In a snap-action switch, this pin links a spring-driven disc to the rotor's crank. It is fixed permanently in the disc, whose hole will be reamed to suit.

Distances run along the pin from the crank's outer face:
- crank, 0 to 4 mm, with a curved slot 9.6 mm wide
- fixed frame, 6 to 8.5 mm, with a slot of the same width
- disc, 9.5 to 13.5 mm
- flat spring rod, 2.5 mm thick, centred at 24.5 mm, with a 6.25 mm eye

The pin must run freely along both slots with about 0.8 mm on each side, and stop against their ends. The rod turns on it, is fitted last and must come off again.

The rod pushes with up to 153 N (36 mm × 4.24 N/mm). If the contacts stick, the crank resists with about 286 N (8 Nm / 28 mm). Annual need is 2,000.

The slots call for 8 mm, which is a stock size of bright bar, so most of the pin needs no turning. S235 brazes well into the disc, and the two are zinc plated together afterwards.

The pin starts level with the crank's outer face and so bears on its full 4 mm. At 23.05 mm it steps down to a 6 mm journal for the rod. The clip's groove begins at 25.95 mm. That gives the 2.5 mm rod 0.2 mm of play on each side. The groove is 4 mm across and 0.75 mm wide, for a standard E-clip that can be taken off, with 2 mm of pin beyond it.

The spring bends the pin at the disc's face with 153 × 11 = 1,680 Nmm, or 33 MPa on 8 mm. Stuck contacts bend the other side with 286 × 7.5 = 2,150 Nmm, or 43 MPa. Mild steel carries both. The outer end is chamfered by 0.5 mm to enter the rod's eye.

The part in build123d (millimetres):

```python
"""Crank pin."""

from build123d import *

PLATE = 2.5
BAR = 4
PIN_D = 8
CLIP_SEAT, CLIP_GROOVE, CLIP_END = 4, 0.75, 2  # DIN 6799
FRAME_X = 85
PIN_COLLAR = 5.5
PIN_END = 6
SEAT_RING = (20, 13, 2)
PIN_GROOVE = PIN_COLLAR + SEAT_RING[0] + 1
STRUT_X = FRAME_X + PLATE + (PIN_COLLAR + PIN_GROOVE) / 2
CRANK_X = FRAME_X - 2 - BAR
CRANK_STEP, CRANK_GROOVE = (STRUT_X - CRANK_X + side * (PLATE / 2 + 0.2) for side in (-1, 1))
SUBTRACT = Mode.SUBTRACT
STANDING = (Align.CENTER, Align.CENTER, Align.MIN)


def circles(d, *places, mode=SUBTRACT):
    with Locations(*places):
        Circle(d / 2, mode=mode)


def at_z(z):
    return Plane.XY.offset(z)


def rounds(plane, d, length, *places, taper=0, mode=Mode.ADD):
    with BuildSketch(plane) as sketch:
        circles(d, *places or [(0, 0)], mode=Mode.ADD)
    extrude(sketch.sketch, length, taper=taper, mode=mode)


def clip_end(groove):
    """A pin's journal, with the groove for its E-clip."""
    rounds(Plane.XY, PIN_END, groove)
    rounds(at_z(groove), CLIP_SEAT, CLIP_GROOVE)
    rounds(at_z(groove + CLIP_GROOVE), PIN_END, CLIP_END)


with BuildPart() as pin:
    Cylinder(PIN_D / 2, CRANK_STEP, align=STANDING)
    clip_end(CRANK_GROOVE)
    chamfer(pin.edges().sort_by(Axis.Z)[-1], 0.5)

result = pin.part
```
